We need the rim of an equipment case along the end where its lid hangs. Measure from the rail's middle, inward from the case's end face, and up from the ground, in mm.

The corner pieces begin 235 from the middle. The 4 mm end panel's inner face lies 6 in, and its top is at 308.2, below a rim at 312. The deck rests at height 305, its edge 11.8 in. It is held by M3 screws at ±35 and ±100, and by M4 screws at ±223.8 that go on into corner plates whose tops are at 302. All of these stand 18 in.

Two lid hinges, 4 mm thick at their screws, are screwed on through the panel with M4 x 12 at ±149 and ±171, height 297. An earth lug needs an M4 thread at -124, height 292. A jolt on the 3 kg lid puts 45 N on each hinge. The rail is black anodised, and passes the earth on to the corner plates. Quantity: 150 a year.

The rail has three jobs: to cap the panel, to back the hinges and to carry the deck. The first and the last run its full length, and a web for the hinges can run with them, so one extruded section in 6063-T6 does all three, and the shop only saws, drills and taps before the anodising. A folded strip would need a separate ledge.

The cap is 3 mm thick where it covers the panel, with 0.8 mm left above the panel's edge. Behind the panel is a 5 mm web. The 12 mm hinge screws pass 8 mm of hinge and panel and reach 4 mm into it, which is nearly six turns of thread. A hinge's 45 N, some 20 mm outside the web, is only 0.9 N m. The earth lug has a thread in the same web. Anodising insulates, so two places must be masked or bared: the web's inner face round that thread, 10 mm across, and the ledge's underside where it lies on the corner plates.

The ledge is 3 mm thick and reaches 25 mm in. It lies on the corner plates at 302 mm and puts the deck at 305 mm. Its M3 holes are tapped, and those at the ends are 4.5 mm clearance holes. The length of 469.6 mm leaves 0.2 mm at each corner.

CAD program (FreeCAD, mm):

```python
"""Hinge rail."""

import FreeCAD as App
import Part
from FreeCAD import Vector

CASE_Y = 265
RIM_Z = 312
RIM_W = 9
PLAY = 0.2
POST_Y = CASE_Y - 30
LEDGE_Z = 305
WEB_IN, WEB_T, LEDGE_T = 6, 5, 3  # the rail's web behind the panel
RAIL_SECTION = [(0, RIM_Z), (0, 309), (-WEB_IN, 309), (-WEB_IN, 284), (-WEB_IN - WEB_T, 284), (-WEB_IN - WEB_T, 302), (-25, 302), (-25, LEDGE_Z), (-RIM_W, LEDGE_Z), (-RIM_W, RIM_Z - 1), (1 - RIM_W, RIM_Z)]
RAIL_SCREW_IN, RAIL_END_SCREW = 18, 11  # deck screws: from the case's face, from a rail's end
DECK_SCREWS_Y = (-100, -35, 35, 100)
FITTING_Z = 297  # the lid hinges are screwed to the rail's web here
LID_HINGE_Y = 160
LID_SCREW_Y = 11
BOND_AT = (-236, -124)
BOND_Z = 292
X, Y, Z = Vector(1, 0, 0), Vector(0, 1, 0), Vector(0, 0, 1)


def span(half, middle=0):
    return (middle - half, middle + half)


def prism(points, x, length):
    corners = [Vector(x, y, z) for y, z in points]
    return Part.Face(Part.makePolygon(corners + corners[:1])).extrude(X * length)


def rods(starts, way, length, d):
    return [Part.makeCylinder(d / 2, length, Vector(*p), way) for p in starts]


LID_SCREWS = [(y + v, FITTING_Z) for y in span(LID_HINGE_Y) for v in span(LID_SCREW_Y)]
HINGE_RAIL_HOLES = [*LID_SCREWS, (BOND_AT[1], BOND_Z)]
half = POST_Y - PLAY
web_d = 4

rail = prism(RAIL_SECTION, -half, 2 * half)
holes = rods([(x, -RAIL_SCREW_IN, LEDGE_Z) for x in span(half - RAIL_END_SCREW)], Z * -1, LEDGE_T, 4.5)
holes += rods([(x, -WEB_IN, z) for x, z in HINGE_RAIL_HOLES], Y * -1, WEB_T, web_d)
holes += rods([(x, -RAIL_SCREW_IN, LEDGE_Z) for x in DECK_SCREWS_Y], Z * -1, LEDGE_T, 3)

result = rail.cut(holes)
Part.show(result)
```
